- Closes the end of a support arm's forward link and carries the swivel on which the arm cuff turns.
- Datum: swivel axis at the block's top face; X forward, Z up, in mm.
- Link plates: inner faces 23 apart, ending at X 7. Each has holes for countersunk M4 screws at (−24, −9) and (−13, −9.5). Their top edges lie 2 to 4 below the block's top.
- Swivel: an 8 mm pin in two dry flanged bushes, 10 outside, barrel 4.5 long, flange 15 x 1, one from above and one from below.
- Cuff stop: a 4 x 16 dowel at X 14.5 that stands 5.5 above the top.
- Load at proof: the cuff tilts the pin with 13.5 N m.
- −10 to +50 °C, dust.
- Yearly need: 120.

The block fills the 23 mm between the plates, so they clamp on solid metal. It is milled from 6061, with outline and seats in one set-up, so the swivel's bore stands square to the top.

Its height is 14 mm. That puts the centres of the two bushes 10.5 mm apart, and 13.5 N m press each with 1,290 N, or 29 MPa over 8 x 5.5 mm. A thinner block would raise this quickly.

The M4 holes are tapped right across, so both plates screw into the same thread line. The two rows are 11 mm apart, and at proof load each screw carries about 630 N.

The block runs from 30 mm behind the swivel to 18.5 mm ahead of it. The front end leaves 2 mm of metal beyond the dowel, which is pressed 10.5 mm deep. The front corners are rounded to 6 mm because they stand out past the plates.

The model, in CadQuery:

```python
"""Tip block. Origin on the cuff's swivel, Z up."""

import cadquery as cq

MIDDLE_Z = 11.5
BUSH = (8, 10, 15, 1, 5.5)  # bore, outside, flange, its thickness, length
LINK = 280
TIP_X, TIP_TOP, TIP_SCREWS, TIP_THREAD = (250, 298.5), -9, [(256, -18), (267, -18.5)], 4
TIP_T = 14
SWIVEL_STOP = (4, 16)
SWIVEL_STOP_R = 14.5
PIN_PRESS = 0.02
LEAD_IN = 0.4
SWIVEL_SEAT = SWIVEL_STOP[0] - PIN_PRESS

w, rear, front = MIDDLE_Z, TIP_X[0] - LINK, TIP_X[1] - LINK

block = (
    cq.Workplane("XY")
    .box(front - rear, 2 * w, TIP_T, centered=False)
    .translate((rear, -w, -TIP_T))
    .faces(">Z")
    .workplane(origin=(0, 0, 0))
    .hole(BUSH[1])
    .edges("%CIRCLE")
    .chamfer(LEAD_IN)
)
block = block.edges("|Z and <X").fillet(1)
block = block.edges("|Z and >X").fillet(6)
block = (
    block.faces(">Z")
    .workplane(origin=(0, 0, 0))
    .pushPoints([(SWIVEL_STOP_R, 0)])
    .hole(SWIVEL_SEAT)
)

screws = (
    cq.Workplane("XZ")
    .pushPoints([(x - LINK, y - TIP_TOP) for x, y in TIP_SCREWS])
    .circle(TIP_THREAD / 2)
    .extrude(2 * w, both=True)
)

result = block.cut(screws)
```
